Upright sensing electrodes stand at the four corners of a small contest robot, and robots collide.

- The rod stands in a metal post with a bore 5.1 mm across and 12 mm deep, and is bonded there with conductive adhesive.
- The mouth of this bore is 60 mm above the floor.
- At least 120 mm of rod must stand clear of the post, to give the sensor enough surface.
- The tip may be no more than 220 mm above the floor.
- It must take 18 N sideways at the tip without staying bent.
- It conducts over its whole length. Only its outer surface matters to the sensor.
- The robot has a tight mass limit.
- Indoor use; 40 a year.

Since the sensor uses only the outside of the rod, a tube does the work of a bar. A 5 mm tube with a 1 mm wall keeps 87% of a solid rod's bending strength at 64% of its mass, and each rod weighs about 5 g.

It is 144 mm long: 12 mm in the post and 132 mm clear, with the tip about 192 mm above the floor. At the mouth of the post, 18 N x 132 mm / 10.7 mm³ gives 222 MPa. That is 44% of yield for 7075-T6. In 6061-T6 it would be about 80%, too close for repeated knocks. The tip moves about 7 mm under that load and springs back.

The material comes as drawn tube, so the work is sawing and facing. A 0.3 mm chamfer on both outer edges helps the rod into its bore and takes the sharp edge off the tip.

CAD program (FreeCAD, mm):

```python
"""Rod."""

import FreeCAD as App
import Part
from FreeCAD import Vector

ROD_D = 5  # drawn tube 5 x 1
ROD_WALL = 1
ROD_L = 144
ROD_EDGE = 0.3


def rims(shape, radius, *heights):
    """The circular edges of that radius about the z axis at those heights."""
    return [e for e in shape.Edges if isinstance(e.Curve, Part.Circle) and abs(e.Curve.Radius - radius) < 1e-6 and any(abs(e.Curve.Center.z - z) < 1e-6 for z in heights)]


rod = Part.makeCylinder(ROD_D / 2, ROD_L)
rod = rod.cut(Part.makeCylinder(ROD_D / 2 - ROD_WALL, ROD_L))
rod = rod.makeChamfer(ROD_EDGE, rims(rod, ROD_D / 2, 0, ROD_L))

result = rod
Part.show(result)
```
